A quadcopter that works on wet glaciers needs a front cover over its electronics. Three a year. Datum: the deck's top face, at the centre between the rotors; nose toward −y; sizes in mm.

- It stands on the deck, whose half width is 6 at y = −212, 19 at −188, 36 at −135 and 42 from −103 on.
- M3 screws come up through the deck at (±32, −100) and (±8, −190).
- At y = −23.2 it meets a rear cover, 82 wide and 51 high. A gutter on that cover reaches 3.5 forward under this part's rim, its lip 1.7 inside the common outer surface.
- Leads under it rise to 30. A circuit board, 46 x 62, is centred at y = −92.
- Leads to the front arms leave on both sides at y = −41, up to 10 high.
- Propellers of 254 diameter turn about (±160, −160), 33 above the deck. They must not touch.
- It has to come off without disturbing the rear cover.

The propellers and the board pull this shape in opposite directions: wide near y = −92, narrow beside the blades. I use a full-shouldered arch that tapers from 82 mm wide at the seam to 8 mm at the nose. At the height of the blades it passes them by about 5 mm. The crown is 59 mm above the deck at its highest, well clear of the leads.

A curved shell in threes is a job for powder printing in PA12. The wall is 1.3 mm, which leaves 0.4 mm to the gutter's lip. The rear edge stops 0.2 mm short of the seam, so the canopy lifts straight off.

Four bosses, 7 mm high and merged into the side walls, take heat-set M3 inserts from below; no screw pierces the outside, where water would follow it. An arch 22 mm wide and 11 mm high on each side lets the arm leads out and is open below, so nothing has to be unplugged. A long hollow runs along each cheek of the nose.

CAD program (CadQuery, mm):

```python
"""Canopy. z = 0 is the deck's underside, so the datum, its top face, lies at z = 2."""

import math
import cadquery as cq

M3_INSERT = 4
PLATE_T = 2
SEAM = -23.2  # the joint with the rear cover
CANOPY_ROWS = [(-211, 4, 5), (-208, 7.5, 10), (-202, 11, 14), (-188, 18, 21), (-165, 26, 31), (-135, 35, 46), (-105, 40, 56), (-70, 41, 59), (SEAM - 0.2, 41, 51)]
SHELL_WALL, SHELL_FULL = 1.3, 2.7
CANOPY_SCREWS = [(s * x, y) for x, y in ((32, -100), (8, -190)) for s in (-1, 1)]
BOSS_D, BOSS_H = 9, 7
ARM_ARCH = (41, 22, 11)
SCOOP = ((9.5, -184, 22), (29, -125, 35), (0.66, -0.36, 0.66), 20)  # tip, end of its upper edge, the way that it faces, width


def hoop(y, half, high, base):
    """The shell's section at station y: a full-shouldered arch that stands on the deck."""
    turns = [k * math.pi / 400 for k in range(401)]
    fine = [cq.Vector(half * math.copysign(abs(math.cos(t)) ** (2 / SHELL_FULL), math.cos(t)), y, base + high * (math.sin(t) ** (2 / SHELL_FULL) if 0 < k < 400 else 0)) for k, t in enumerate(turns)]
    run = [0]
    for a, b in zip(fine, fine[1:]):
        run.append(run[-1] + (b - a).Length)
    spots = [(sum(r <= s for r in run) - 1, s) for s in (run[-1] * k / 12 for k in range(1, 12))]
    points = [fine[0], *(fine[i] + (fine[i + 1] - fine[i]) * ((s - run[i]) / (run[i + 1] - run[i])) for i, s in spots), fine[-1]]
    ways = [cq.Vector(0, 0, way * run[-1] / 12) for way in (1, -1)]
    return cq.Wire.assembleEdges([cq.Edge.makeSpline(points, tangents=ways, parameters=list(range(13)), scale=False), cq.Edge.makeLine(fine[-1], fine[0])])


def even(rows, count=22):
    """Rows at even steps, on curves that pass through the given ones and never overshoot them."""
    steps = [math.hypot(b[0] - a[0], max(abs(b[1] - a[1]), abs(b[2] - a[2]))) for a, b in zip(rows, rows[1:])]
    rates = [[(v - u) / h for u, v in zip(a, b)] for a, b, h in zip(rows, rows[1:], steps)]
    slopes = [rates[0], *([2 * p * q / (p + q) if p * q > 0 else 0 for p, q in zip(a, b)] for a, b in zip(rates, rates[1:])), rates[-1]]
    out = []
    for i in range(count):
        s, k = i * sum(steps) / (count - 1), 0
        while k < len(steps) - 1 and s > steps[k]:
            s, k = s - steps[k], k + 1
        t, h = s / steps[k], steps[k]
        out.append([(1 + 2 * t) * (1 - t) ** 2 * a + t * (1 - t) ** 2 * h * p + t * t * (3 - 2 * t) * b + t * t * (t - 1) * h * q for a, b, p, q in zip(rows[k], rows[k + 1], slopes[k], slopes[k + 1])])
    return out


def hull(rows, wall=0.0):
    """The smooth body through the rows; with a wall, the room inside it, open below and at the wide end."""
    if wall:
        near = [(rows[max(k - 1, 0)], rows[min(k + 1, len(rows) - 1)]) for k in range(len(rows))]
        rows = [(r[0], *(r[i] - wall * math.hypot(1, (b[i] - a[i]) / (b[0] - a[0])) + (i - 1) for i in (1, 2))) for r, (a, b) in zip(rows, near)]
        rows = rows[1:] if rows[0][1] < rows[-1][1] else rows[:-1]
        rows = [(SEAM - math.copysign(1, sum(r[0] for r in rows)) if abs(y - SEAM) < 1 else y, half, high) for y, half, high in rows]
    return cq.Workplane(obj=cq.Solid.makeLoft([hoop(*row, PLATE_T - bool(wall)) for row in even(rows)]))


def scoop(sunk=0.0):
    """The long hollow on each cheek of the nose."""
    tip, end, facing = (cq.Vector(*v) for v in SCOOP[:3])
    width = SCOOP[3]
    along = (end - tip).normalized()
    normal = (facing - along * facing.dot(along)).normalized()
    length = (end - tip).Length
    return (
        cq.Workplane(cq.Plane(tip - normal * sunk, along, normal))
        .moveTo(-12 - sunk, sunk)
        .lineTo(-12 - sunk, -width - sunk)
        .lineTo(length + 8 + sunk, -width - sunk)
        .lineTo(length + 8 + sunk, -8)
        .tangentArcPoint((length, sunk), relative=False)
        .close()
        .extrude(30)
        .mirror("YZ", union=True)
    )


def shell_bosses(rows, places):
    return (
        cq.Workplane("XY", origin=(0, 0, PLATE_T))
        .pushPoints([(x + math.copysign(BOSS_D / 2, x), y) for x, y in places])
        .slot2D(2 * BOSS_D, BOSS_D)
        .extrude(BOSS_H)
        .intersect(hull(rows, SHELL_WALL / 2))
    )


def side_arch(station, width, height):
    return (
        cq.Workplane("XY")
        .box(120, width, PLATE_T + height, centered=(True, True, False))
        .edges("|X and >Z")
        .fillet(min(width / 2, height) - 0.5)
        .translate((0, station, 0))
    )


inserts = cq.Workplane("XY", origin=(0, 0, PLATE_T)).pushPoints(CANOPY_SCREWS).circle(M3_INSERT / 2).extrude(BOSS_H)

canopy = (
    hull(CANOPY_ROWS)
    .cut(scoop())
    .cut(hull(CANOPY_ROWS, SHELL_WALL).cut(scoop(SHELL_WALL)))
    .union(shell_bosses(CANOPY_ROWS, CANOPY_SCREWS))
    .cut(inserts)
    .cut(side_arch(-ARM_ARCH[0], *ARM_ARCH[1:]))  # leads to the front arms
)

result = canopy
```
